- Upper half of the air duct from a robot's dust bin to its suction fan. A flat floor plate closes it from below, at z 58.5.
- Datum: robot's centre on the ground; x left, y rearward, z up.
- Bin: outlet from x 16 to 54, z 58.5 to 65.7, in a face at y 44. A 4 mm foam gasket goes between.
- Fan: axis at (75, −66), intake 22 across, below the floor plate.
- Hangs from three bosses that end at z 60.5: (74, 27), (53, −87), (103.5, −55), for 2.6 screws from below.
- Room: ceiling at z 74; wheel cover from x 102.6, for y −30 to 30; a sliding guard with ears up to x 13.6 near y 28 and x 40.6 near y −36; scanner and the guard's ring within 38 of (0, −14).
- Suction up to 10 kPa; fine dust only.
- 60,000 a year.

The duct has to bend round the scanner and past the wheel cover in a space 15.5 mm high. An ABS injection moulding can follow that outline freely, and being open below, it leaves the mould without slides.

Roof and walls are 2 mm, and the roof's top at z 73 leaves 1 mm under the ceiling. Inside, 12.5 mm of height remains. The widest roof span is about 48 mm, where 10 kPa gives 0.75 × 0.01 × (48 / 2)² = 4.3 MPa, so ribs in the air stream aren't needed.

At the bin the opening is 37.6 × 7.2 mm, matched to the outlet. The end face stands at y 41, which squeezes the 4 mm gasket to 3 mm. Beyond it the duct widens and ends round the fan's intake. Corners are rounded, so the air turns with less loss. Three ears 2 mm thick meet the bosses.

The model, in FreeCAD:

```python
"""Fan duct."""

import math
import FreeCAD as App
import Part
from FreeCAD import Vector

WALL, DRAFT = 2, 0.6  # mouldings
OUTLET = (16, 54, 58.5, 65.7)
FAN = (75, -66)
DUCT_Z, DUCT_Y, DUCT_SCREWS = (56.5, 58.5, 73), 41, [(74, 27), (53, -87), (103.5, -55)]


def rect(x0, x1, y0, y1):
    return poly((x0, y0), (x1, y0), (x1, y1), (x0, y1))


def poly(*corners):
    """A polygon of corners (x, y) or (x, y, radius), as a function that draws it at an inset."""
    points = [Vector(c[0], c[1], 0) for c in corners]
    radii = [c[2] if len(c) > 2 else 0 for c in corners]
    turning = sum(a.x * b.y - a.y * b.x for a, b in zip(points, points[1:] + points[:1]))
    if turning < 0:
        points.reverse()
        radii.reverse()

    def wire(inset):
        ends, arcs = [], []
        for i, (p, r) in enumerate(zip(points, radii)):
            u = (p - points[i - 1]).normalize()
            v = (points[(i + 1) % len(points)] - p).normalize()
            turn = math.atan2(u.x * v.y - u.y * v.x, u.dot(v))
            # both sides move to their left, into the outline
            q = p + Vector(-u.y - v.y, u.x + v.x, 0) * (inset / (1 + u.dot(v)))
            if not r:
                ends.append((q, q))
                arcs.append(None)
                continue
            r -= math.copysign(inset, turn)
            t = r * math.tan(abs(turn) / 2)
            a, b = q - u * t, q + v * t
            middle = q + (v - u).normalize() * (r / math.cos(turn / 2) - r)
            ends.append((a, b))
            arcs.append(Part.Arc(a, middle, b).toShape())
        edges = []
        for i, arc in enumerate(arcs):
            if arc:
                edges.append(arc)
            edges.append(Part.LineSegment(ends[i][1], ends[(i + 1) % len(ends)][0]).toShape())
        return Part.Wire(edges)

    return wire


def slot(a, b, d):
    """A slot of width d from centre a to centre b, as a function that draws it at an inset."""
    a, b = Vector(a[0], a[1], 0), Vector(b[0], b[1], 0)
    u = (b - a).normalize()
    n = Vector(-u.y, u.x, 0)

    def wire(inset):
        r = d / 2 - inset
        return Part.Wire([
            Part.LineSegment(a - n * r, b - n * r).toShape(),
            Part.Arc(b - n * r, b + u * r, b + n * r).toShape(),
            Part.LineSegment(b + n * r, a + n * r).toShape(),
            Part.Arc(a + n * r, a - u * r, a - n * r).toShape(),
        ])

    return wire


def prism(outline, start, end, inset=0):
    """The outline, inset at start and leaning in by DRAFT toward end."""
    lean = abs(end - start) * math.tan(math.radians(DRAFT))
    root = outline(inset).translated(Vector(0, 0, start))
    tip = outline(inset + lean).translated(Vector(0, 0, end))
    return Part.makeLoft([root, tip], True, True)


def duct_plan(front=DUCT_Y):
    x, y = FAN
    return poly((OUTLET[0] - WALL, front), (OUTLET[1] + WALL, front), (OUTLET[1] + WALL, DUCT_Y - 4, 6), (x + 24, -20, 20), (x + 24, y - 24, 23), (x - 25, y - 24, 23), (x - 28, -8, 20), (32, 15, 20), (OUTLET[0] - WALL, 27, 6))


def duct_ears():
    return [slot(at, to, 7) for at, to in zip(DUCT_SCREWS, ((60, 18), FAN, FAN))]


def duct_room():
    # the front wall trims the rounding beside the outlet, so the room is drawn long and cut back
    room = prism(duct_plan(DUCT_Y + 5), DUCT_Z[1], DUCT_Z[2] - WALL, WALL)
    room = room.common(prism(rect(0, 120, -100, DUCT_Y - WALL), DUCT_Z[1], DUCT_Z[2] - WALL))
    return room.fuse(prism(rect(OUTLET[0] + 0.2, OUTLET[1] - 0.2, DUCT_Y - 3, DUCT_Y + 2), DUCT_Z[1], OUTLET[3]))


_, low, high = DUCT_Z
duct = prism(duct_plan(), low, high)
duct = duct.multiFuse([prism(ear, low, low + WALL) for ear in duct_ears()]).removeSplitter()
duct = duct.cut(duct_room())
for x, y in DUCT_SCREWS:
    duct = duct.cut(Part.makeCylinder(2.9 / 2, WALL + 2, Vector(x, y, low - 1)))

result = duct.removeSplitter()
Part.show(result)
```
